Inside the grip of a hand-held pipette, one part must line up a linear actuator with the removable head below it. Measure from the seat of the head's nut, on the head's axis. The nut needs M16 x 1 over 8 mm below the seat. The head's stem turns inside, 11.0 mm across at 14.5 above and 11.47 at 8 below. The actuator, 20 mm across with a 7 mm nose, sits at 43.5 with M2 screws 7.5 mm to either side. It pushes down with up to 20 N.

A 3 mm ejector rod slides 17.6 mm in front of the axis. Its clips stop against faces at 12 and 14.5, the upper one under a 21 N thumb. Its spring, 4.6 mm across, stands at 57. A 5.4 mm socket round the rod rises to 10.5. Side room is 10.4 mm at the seat and 12.5 at the actuator. Ribs in the grip's two shells, 4.5 mm to either side of the axis, hold the part. Their notches take one plate at 0 to 2.5, which reaches 20.3 mm to the front and 9.3 to the back, and one at 41 to 43.5, which reaches 22 and 11.3. The front ribs bear on the plates from above, the rear ones from below. 10,000 a year.

Everything here depends on one axis, so thread, swivel bore and actuator seat belong in one piece. I mould it in 30% glass-filled PBT, which stays stiff and holds its size.

Three plates, each 2.5 mm thick, do the work: foot, saddle and deck. The stem's bore parts the narrow saddle into a front and a rear tongue. Two posts about 6 mm wide join the plates, and the open sides let mould slides form the space between. The stem's bore runs from 11.15 mm at the saddle to 11.6 mm at the thread's end, following the stem's taper with 0.15 mm of play over 22.5 mm.

The saddle guides the rod and takes its clips. The thumb's 21 N acts 7.1 mm beyond the front post on a section 9 x 2.5 mm: 21 x 7.1 / 9.4 = 16 MPa, which is low for this material. The foot is notched for the rising socket. A bush on the deck guides the rod's upper part and carries the spring at 57.

CAD program (FreeCAD, mm):

```python
"""Chassis."""

import math
import FreeCAD as App
import Part
from FreeCAD import Vector


def span(middle, width):
    return middle - width / 2, middle + width / 2


SIDES = (-1, 1)
PLATE_T = 2.5
DECK_Z = 41
FOOT_PLAN = (9.7, 20.3, 9.3)
DECK_PLAN = (11.4, 22, 11.3)
SADDLE_Z, SADDLE_HALF, SWIVEL_PLAY = 12, 4.5, 0.15
THREAD_D = 16
THREAD_L = 8
NOSE_D = 7
MOTOR_SCREW_X = 7.5
MOTOR_Z = DECK_Z + PLATE_T
ROD_D = 3
ROD_Y = -17.6
BUSH_D = 6
BUSH_Z = 57
POST_HALF = 3
SOCKET_D = 5.4
STEM_D = 11


def block(x, y, z):
    return Part.makeBox(x[1] - x[0], y[1] - y[0], z[1] - z[0], Vector(x[0], y[0], z[0]))


def post(x, y, d, tip, root, draft=0.6):
    """A round boss or hole along z, d across at its tip and wider toward its root."""
    base, axis, length = Vector(x, y, tip), Vector(0, 0, root - tip), abs(root - tip)
    if not draft:
        return Part.makeCylinder(d / 2, length, base, axis)
    return Part.makeCone(d / 2, d / 2 + length * math.tan(math.radians(draft)), length, base, axis)


def rib(x, y, tip, root, draft=0.6):
    """A rib or pocket along z, x by y at its tip and wider toward its root."""
    grow = abs(root - tip) * math.tan(math.radians(draft))
    sections = []
    for z, g in ((tip, 0), (root, grow)):
        corners = [Vector(x[0] - g, y[0] - g, z), Vector(x[1] + g, y[0] - g, z),
                   Vector(x[1] + g, y[1] + g, z), Vector(x[0] - g, y[1] + g, z)]
        sections.append(Part.makePolygon(corners + corners[:1]))
    return Part.makeLoft(sections, True, True)


def quarter(half, base, tip, full):
    """Control points of a curve from (half, base) to (0, tip); full: 0.55 is an ellipse, 1 nearly square."""
    rise = full * (tip - base)
    return [(half, base), (half, base + rise), (full * half, tip), (0, tip)]


def egg(half, front, back, z, full=0.55):
    edges = []
    for points in (quarter(-half, 0, -front, full), quarter(half, 0, -front, full)[::-1],
                   quarter(half, 0, back, 0.55), quarter(-half, 0, back, 0.55)[::-1]):
        curve = Part.BezierCurve()
        curve.setPoles([Vector(x, y, z) for x, y in points])
        edges.append(curve.toShape())
    return Part.Wire(edges)


def stem_seat():
    """The long, slightly tapered bore in which the head swivels."""
    return post(0, 0, STEM_D + SWIVEL_PLAY, SADDLE_Z + PLATE_T, -THREAD_L)


def rod_way():
    """A notch for the socket round the rod, and over it the rod's lower guide."""
    return [rib(span(0, SOCKET_D + 1), (ROD_Y - 5, ROD_Y + SOCKET_D / 2 + 0.5), PLATE_T + 1, -THREAD_L),
            post(0, ROD_Y, ROD_D + 0.2, SADDLE_Z + PLATE_T, PLATE_T, 0)]


storeys = (PLATE_T, SADDLE_Z), (SADDLE_Z + PLATE_T, DECK_Z)
chassis = Part.makeLoft([egg(*FOOT_PLAN, 0), egg(*FOOT_PLAN, PLATE_T),
                         egg(*DECK_PLAN, DECK_Z), egg(*DECK_PLAN, MOTOR_Z)], True, True)
chassis = chassis.fuse([post(0, 0, THREAD_D, -THREAD_L, 0, 0),
                        post(0, ROD_Y, BUSH_D, BUSH_Z, MOTOR_Z)]).removeSplitter()

# Turned so that x, y, z of the rib run along y, z, x
chassis = chassis.cut([rib((-30, 30), z, POST_HALF * s, 13 * s).rotated(Vector(0, 0, 0), Vector(1, 1, 1), 120)
                       for z in storeys for s in SIDES])
chassis = chassis.cut([block(sorted((s * SADDLE_HALF, s * 13)), (-30, 30), (SADDLE_Z - 1, SADDLE_Z + PLATE_T + 1))
                       for s in SIDES])
chassis = chassis.cut([block(span(0, 2 * POST_HALF + 2), y, z)
                       for y in ((-30, -10.5), (-6.5, 6.2), (10.2, 30)) for z in storeys])
chassis = chassis.cut([stem_seat(), *rod_way(),
                       post(0, 0, NOSE_D + 0.15, DECK_Z - 1, MOTOR_Z, 0),
                       post(0, ROD_Y, ROD_D + 0.2, DECK_Z - 1, BUSH_Z),
                       *(post(s * MOTOR_SCREW_X, 0, 2.4, DECK_Z - 1, MOTOR_Z, 0) for s in SIDES)])

result = chassis
Part.show(result)
```
